Hold the video antenna at the tail of a quadcopter, so that it stands upright when the aircraft flies 30 degrees nose down.

All sizes are from the point midway between two tail posts, at floor level, with y forward and z up. The posts are plain, 6 mm round, at x = ±9.75. Your part slides down them onto a support whose top passes through z = 16 at y = 0 and rises 14 degrees toward the tail. A roof plate then closes the space at z = 30; its rear edge is at y = -8.9.

The antenna is either a 5.5 mm stem, with a plug below that needs 8 mm, or a thin type with a 3.1 mm lead. Either is pushed in by hand. Rain, sun and radio transparency matter. We build 2,000 a year.

Radio must pass, so the part is plastic, and its leaning bores suit printing better than a mould. I use PETG.

Two sleeves with 6.2 mm bores slide over the posts. They fill the height from the sloping support to the roof plate at z = 30, so the part is shut in and needs no screws. Windows in the sleeves bare the posts.

A web carries the head back past the roof's edge. The head's face leans 30 degrees toward the tail, which brings the antenna upright in fast flight. A 5.7 mm hole takes the stem through a 6 mm panel, and below that the bore opens to 8 mm for the plug. A 3.3 mm hole beside it takes the thin lead, with a 0.5 mm slit along it.

The underside lies in the plane of the sloping support. The part is printed on that face, with supports under the head and in the windows, whose flat tops overhang by about 4 mm.

The model, in build123d:

```python
"""Antenna mount. Built upright from the point midway between the tail posts (here called standoffs) at floor level, and then laid on its belly, on which it is printed and sits on the support.

The finished part's origin is the point at y = 0, z = 16, and its z axis stands square to the support's sloping top.
"""

from build123d import *

SOLE_H = 7.5
ARM_T = 5
MIDDLE_T = 2
MIDDLE_STANDOFF_L = 23
Z_ARM = SOLE_H
Z_MIDDLE = Z_ARM + ARM_T
Z_DECK = Z_MIDDLE + MIDDLE_T
Z_TOP = Z_DECK + MIDDLE_STANDOFF_L
REAR_STANDOFF_L = Z_TOP - Z_ARM
OUTSIDE_R = 1
PLATE_CHAMFER = 0.4
PRINT_PLAY = 0.1
THROUGH = 100
REAR_STANDOFF = (9.75, -84)
STANDOFF_D = 6
POST = [(5.3, 1.8), (7.9, 4.4), (11.6, 4.4), (14.2, 1.8), (14.2, -1.8), (10.5, -4.4), (7.9, -4.4), (5.3, -1.8)]
POST_H, POST_SLOPE = 16, 14  # the support's top rises toward the tail, and the antenna mount sits on it
POST_BORE = STANDOFF_D + 2 * PRINT_PLAY  # a push fit on the standoffs
SLEEVE_TOP = [POST[0], (11.1, 7.6), (13.9, 7.6), (15.5, 6), (15.5, -5.3), (10.8, -8.6), (8, -8.6), (5.3, -5.9)]
SLEEVE_RIM_H, SLEEVE_RIM_TAPER = 1.4, 35
SLEEVE_WINDOW_Z = (18.4, 27.2)  # the window bares the standoff
SLEEVE_WINDOW = [(17, 2.4), (11.6, 1.4), (10.4, -2.2), (12.2, -6), (17, -6)], [(17, 2.4), (11.6, 1.4), (10.4, -2.2), (12.2, -9), (17, -9)]
WEB_TOP, WEB_CHAMFER = 29.3, 1
WEB_SIDE = [(-1, POST_H), (-5.9, WEB_TOP), (-20, WEB_TOP), (-20, POST_H)]
WEB_THROAT = [(5.3, 0), (5.3, -5.5), (2.6, -8.3)]
ANTENNA_BELLY = [(-15.5, POST_H), (-15.5, 19.8), (-17.3, 22.6), (-34, 23.4), (-34, POST_H)]
ANTENNA_AT, ANTENNA_LEAN, ANTENNA_DEPTH = (-26.1, 33.1), 30, 16
ANTENNA_FACE = [(4, 11.3), (7.6, 7.3), (5.7, -5.6)]
ANTENNA_BODY = [ANTENNA_FACE[0], (9.5, 6.4), (8, -5.6)]
ANTENNA_LEDGE = (4.1, 5.4, 3.2)  # under the face: the foot of its shoulder, and the front and rear corner of the body
ANTENNA_D, LEAD_D, LEAD_AT, LEAD_SLIT = 5.7, 3.3, 7.6, 0.5  # push fits on a 5.5 and a 3.1 antenna stem
ANTENNA_PANEL, ANTENNA_ROOM_D = 6, 8  # room for the antenna's plug, open below


def both(half):
    """A whole outline from its right half."""
    return [*half, *[(-p[0], *p[1:]) for p in reversed(half) if p[0]]]


def outline(points, outside=0, inside=0, on=Plane.XY):
    """A polygon with rounded outside and inside corners; a third number is that corner's own radius."""
    flat = [Vector(*p[:2]) for p in points]
    ring = list(zip(flat[-1:] + flat[:-1], flat, flat[1:] + flat[:1]))
    hand = sum(a.cross(b).Z for a, b, _ in ring)
    radii = [p[2] if len(p) > 2 else outside if (b - a).cross(c - b).Z * hand > 0 else inside for p, (a, b, c) in zip(points, ring)]
    with BuildSketch() as shape:
        Polygon(*(flat if hand > 0 else flat[::-1]), align=None)
        for radius in sorted(set(radii) - {0}):
            fillet([shape.vertices().sort_by_distance(p)[0] for p, r in zip(flat, radii) if r == radius], radius)
    return on * shape.sketch


def across(x):
    """The side view at x: y to the right, z up."""
    return Plane.YZ.offset(x)


def drill(places, diameter):
    with BuildSketch() as holes:
        with Locations(*places):
            Circle(diameter / 2)
    return holes.sketch


def post_top():
    return Plane(Pos(0, 0, POST_H) * Rot(-POST_SLOPE, 0, 0))


def antenna_face():
    return Plane(Pos(0, *ANTENNA_AT) * Rot(ANTENNA_LEAN, 0, 0))


def through(face, *points):
    """The plane through three points given on a face; it looks to where they run anticlockwise."""
    a, b, c = (face.from_local_coords(p) for p in points)
    return Plane(a, z_dir=(b - a).cross(c - a))


def antenna_sleeve():
    rim = Plane.XY.offset(REAR_STANDOFF_L - SLEEVE_RIM_H)
    with BuildPart() as part:
        extrude(outline(POST), POST_H)
        loft([outline(POST, on=Plane.XY.offset(POST_H)), outline(SLEEVE_TOP, on=rim)], ruled=True)
        extrude(outline(SLEEVE_TOP, on=rim), SLEEVE_RIM_H, taper=SLEEVE_RIM_TAPER)
    return part.part


def antenna_head():
    """The right half of the leaning head and of the web that ties it to the sleeve."""
    face = antenna_face()
    shoulder, (front, rear) = ANTENNA_FACE[1], ANTENNA_BODY[1:]
    ledge = through(face, *[(*p, -depth) for p, depth in zip((shoulder, front, rear), ANTENNA_LEDGE)][::-1])
    flank = through(face, (*rear, 0), (*rear, -1), (*front, 0))
    with BuildPart() as part:
        extrude(outline(both(ANTENNA_BODY), on=face.offset(-OUTSIDE_R)), -ANTENNA_DEPTH)
        split(bisect_by=ledge, keep=Keep.BOTTOM)
        with BuildPart() as panel:
            extrude(outline(both(ANTENNA_FACE), on=face), -ANTENNA_DEPTH)
            chamfer(panel.faces().sort_by(face.location.z_axis)[-1].edges(), PLATE_CHAMFER)
        with BuildPart() as web:
            extrude(outline(WEB_SIDE, on=across(0)), THROUGH)
            split(bisect_by=flank, keep=Keep.BOTTOM)
            chamfer(web.faces().sort_by(Axis.Z)[-1].edges().sort_by(Axis.X)[-1], WEB_CHAMFER)
        extrude(outline(ANTENNA_BELLY, on=across(0)), THROUGH, both=True, mode=Mode.SUBTRACT)
        extrude(outline(both(WEB_THROAT)), REAR_STANDOFF_L, mode=Mode.SUBTRACT)
        split(bisect_by=Plane.YZ)
    return part.part


face = antenna_face()
with BuildPart() as upright:
    add([antenna_head(), antenna_sleeve()])
    split(bisect_by=post_top())
    loft([outline(points, on=Plane.XY.offset(z)) for points, z in zip(SLEEVE_WINDOW, SLEEVE_WINDOW_Z)], ruled=True, mode=Mode.SUBTRACT)
    extrude(drill([(REAR_STANDOFF[0], 0)], POST_BORE), REAR_STANDOFF_L, mode=Mode.SUBTRACT)
    mirror(about=Plane.YZ)
    extrude(face.offset(-ANTENNA_PANEL) * drill([(0, 0)], ANTENNA_ROOM_D), -THROUGH, mode=Mode.SUBTRACT)
    with BuildSketch(face):
        Circle(ANTENNA_D / 2)
        with Locations((0, LEAD_AT)):
            Circle(LEAD_D / 2)
            Rectangle(LEAD_SLIT, THROUGH, align=(Align.CENTER, Align.MIN))
    extrude(amount=-THROUGH, mode=Mode.SUBTRACT)
with BuildPart() as part:
    add(post_top().to_local_coords(upright.part))

result = part.part
```
